- Joins an actuator's push rod to a bed's lug.
- Datum: the pin's axis; distances run back towards the rod.
- Lug: 8 mm thick, rounded to 12.5 mm radius about a 10 mm pin.
- Rod: Ø20 mm tube, its end at 13 mm, with an M18 × 1 inside thread 11.5 mm deep.
- Inside the rod, a turning hexagonal tip, 11 mm across flats, comes to 18 mm from the pin. The Ø16.7 mm disc behind it, which turns with it, comes to 23 mm.
- A 20 × 3 mm rubber ring sits on this part and lands on a fixed Ø25 mm face. That face comes to 12.5 mm at the hardest landing, where the ring should be squeezed by 1 mm.
- Loads: 3,430 N push, 2,500 N pull.
- The pin hole must end up parallel to the one at the actuator's other end.
- Wet wiping; 20,000 a year.

A fork, a flange and a hollow threaded shank in one piece suit a die casting in aluminium A380. The thread and pin hole are machined and the rest is painted.

The slot is 8.2 mm wide at its floor, so the lug goes right in. With 1.5° of draft it is 8.9 mm at the pin. Its floor is round, 13 mm from the pin's axis. A flat floor there would cut the Ø20 neck through from side to side.

The flange's rear face is at 10.5 mm, so the 3 mm ring reaches 13.5 mm and is squeezed by 1 mm at the hardest landing. The shank is bored from its end to 17.5 mm, which clears the screw's tip by 0.5 mm and leaves a 4.5 mm web behind the slot. The shank ends at 22.5 mm, 0.5 mm short of the disc.

At the pin hole about 100 mm² remains, so the pull gives 25 MPa. Thread lock sets the shank while a jig aligns the holes.

The part in CadQuery (millimetres):

```python
"""Front clevis. Origin on the pin's axis; the shank is hollow for the tip guide."""

from math import radians, tan
import cadquery as cq

STROKE = 150
COAST = 1
OVERRUN = 1.5
TRAVEL = STROKE + 2 * COAST
REAR_PIN_X, CLOSED_L = 59, 349
FRONT_PIN_X = REAR_PIN_X - CLOSED_L
NOSE_D = 25
ROD_X = -277
ROD_D = 20
ROD_THREAD = 18
FORK_W, FORK_H, FORK_SLOT, PIN_HOLE, FORK_DRAFT = 21, 22, 8.2, 10.2, 1.5
FORK_DEPTH, FORK_FILLET = 13, 0.8  # from the pin's axis to the slot's floor, where it is FORK_SLOT wide: for a bed lug 8 thick and R12.5
FLANGE_FRONT = 7
FLANGE_REAR = 10.5
CLEVIS_SHANK_L = 9.5
TIP_L = 8
NUT_X = -97
NUT_NOSE = 12
THREAD_X = NUT_X - NUT_NOSE - TRAVEL - OVERRUN


def spun(*corners):
    """A round body from the (station, diameter) corners of its section."""
    return cq.Workplane("XY").polyline([(s, d / 2) for s, d in corners]).close().revolve(360, (0, 0, 0), (1, 0, 0))


def wedge(x0, x1, half):
    """A block from x0 to x1 whose half height at x is half(x)."""
    points = [(x0, half(x0)), (x1, half(x1)), (x1, -half(x1)), (x0, -half(x0))]
    return cq.Workplane("XZ").polyline(points).close().extrude(FORK_W, both=True)


def fork(root, tip, edge):
    """The body of a fork about an upright pin at the origin, from x = root to its round tip at -x."""
    slope = tan(radians(FORK_DRAFT))
    y_root, y_tip = FORK_W / 2 + root * slope, FORK_W / 2 + tip * slope
    outline = (
        cq.Sketch()
        .polygon([(root, -y_root), (root, y_root), (tip, y_tip), (tip, -y_tip), (root, -y_root)])
        .vertices("<X")
        .fillet(FORK_W / 2 - 1)
    )
    return (
        cq.Workplane("XY")
        .placeSketch(outline)
        .extrude(FORK_H, both=True)
        .intersect(wedge(2 * tip, 2 * root, lambda x: FORK_H / 2 + x * slope))
        .edges()
        .filter(lambda e: abs(e.Center().z) > 1 and abs(e.Center().x - root) > 1)
        .fillet(edge)
    )


def fork_slot():
    """The room for the bed's lug, open toward -x; its floor is round about the pin."""
    slope = tan(radians(FORK_DRAFT))
    outline = cq.Sketch().rect(2 * FORK_DEPTH + 10, 2 * FORK_DEPTH).vertices().fillet(FORK_DEPTH - 0.01)
    return (
        cq.Workplane("XY", origin=(-5, 0, 0))
        .placeSketch(outline)
        .extrude(FORK_H, both=True)
        .intersect(wedge(-25, 15, lambda x: FORK_SLOT / 2 + (FORK_DEPTH - x) * slope))
        .edges()
        .filter(lambda e: abs(e.Center().z) > 1)
        .fillet(FORK_FILLET)
    )


shoulder = ROD_X - FRONT_PIN_X
end, floor = shoulder + CLEVIS_SHANK_L, THREAD_X - TIP_L - OVERRUN - 0.5 - FRONT_PIN_X

shank = spun(
    (FLANGE_FRONT, 0), (FLANGE_FRONT, NOSE_D - 0.8), (FLANGE_FRONT + 0.5, NOSE_D + 0.2), (FLANGE_REAR, NOSE_D + 0.4),
    (FLANGE_REAR, ROD_D), (shoulder, ROD_D - 0.2), (shoulder, ROD_THREAD - 1.6),
    (shoulder + 2, ROD_THREAD - 1.6), (shoulder + 2, ROD_THREAD), (end - 0.8, ROD_THREAD), (end, ROD_THREAD - 1.6),
    (end, 13.9), (floor, 13.3), (floor, 0),
)
pin_hole = cq.Workplane("XY").circle(PIN_HOLE / 2).extrude(FORK_H, both=True)

result = fork(FLANGE_REAR - 1, -11.5, 7).union(shank).cut(fork_slot()).cut(pin_hole)
```
